A bench-top sausage stuffer stands on four upright rods. At the foot of each, a collar closes the joint on top of the base and gives the rod its seat there.

- Rod: 9 mm diameter, with an M8 stud below its shoulder. The shoulder stands 7 mm above the base's top face. The first 2 mm of stud below it is thread run-out.
- Base: 1.5 mm sheet with an 8.5 mm hole, backed by a 2.5 mm stiffener with the same hole. A washer and nut on the same stud clamp both from below.
- Load: a 100 N push on the crank, 606 mm above the base, is shared by two pairs of rods 100 mm apart.
- The collar is tightened before the base goes on, so its underside is open then. Afterwards it is in full view.
- Washed daily; no ledges or recesses that hold meat.
- 12,000 a year.

The push gives 100 × 606/100/2 = 303 N up or down per rod, so the collar mainly has to spread load on thin sheet. A 29.5 mm diameter does that, well beyond the 8.5 mm hole.

It is turned from 303 stainless bar, which cuts freely and stands washing. The height is the 7 mm under the shoulder. The top falls in a 24 mm radius dome from 12 mm diameter to a 1 mm lip, so water runs off.

The bore is threaded M8. A counterbore, 8.1 mm wide and 2 mm deep at the top, takes the stud's run-out, so the collar can reach the shoulder.

A polished dome offers no grip for a spanner, and flats would show. Two 3 mm holes, 2.5 mm deep and 16 mm apart in the underside, take a pin spanner and vanish once the base is on.

The part in CadQuery (millimetres):

```python
"""Collar."""

import cadquery as cq

ROD_THREAD = 8
RUNOUT_D = 8.1
RUNOUT_L = 2
COLLAR_D, COLLAR_TOP_D, COLLAR_H, COLLAR_LIP, COLLAR_DOME = 29.5, 12, 7, 1, 24
SPANNER_SPAN, SPANNER_D, SPANNER_DEEP = 16, 3, 2.5  # two holes under the collar, by which a pin spanner draws it up to the rod's shoulder


def blind_hole(d, depth):
    """A drilled hole from z = 0 up, ending in the point of its drill."""
    return (
        cq.Workplane("XZ")
        .polyline([(0, 0), (0, depth + 0.3 * d), (d / 2, depth), (d / 2, 0)])
        .close()
        .revolve(360, (0, 0, 0), (0, 1, 0))
    )


collar = (
    cq.Workplane("XZ")
    .moveTo(0, 0)
    .lineTo(0, COLLAR_H)
    .lineTo(COLLAR_TOP_D / 2, COLLAR_H)
    .radiusArc((COLLAR_D / 2, COLLAR_LIP), COLLAR_DOME)
    .lineTo(COLLAR_D / 2, 0)
    .close()
    .revolve(360, (0, 0, 0), (0, 1, 0))
    .faces(">Z")
    .workplane(origin=(0, 0, COLLAR_H))
    .cboreHole(ROD_THREAD, RUNOUT_D, RUNOUT_L)
)

spanner_hole = blind_hole(SPANNER_D, SPANNER_DEEP)
for x in (-SPANNER_SPAN / 2, SPANNER_SPAN / 2):
    collar = collar.cut(spanner_hole.translate((x, 0, 0)))

result = collar
```
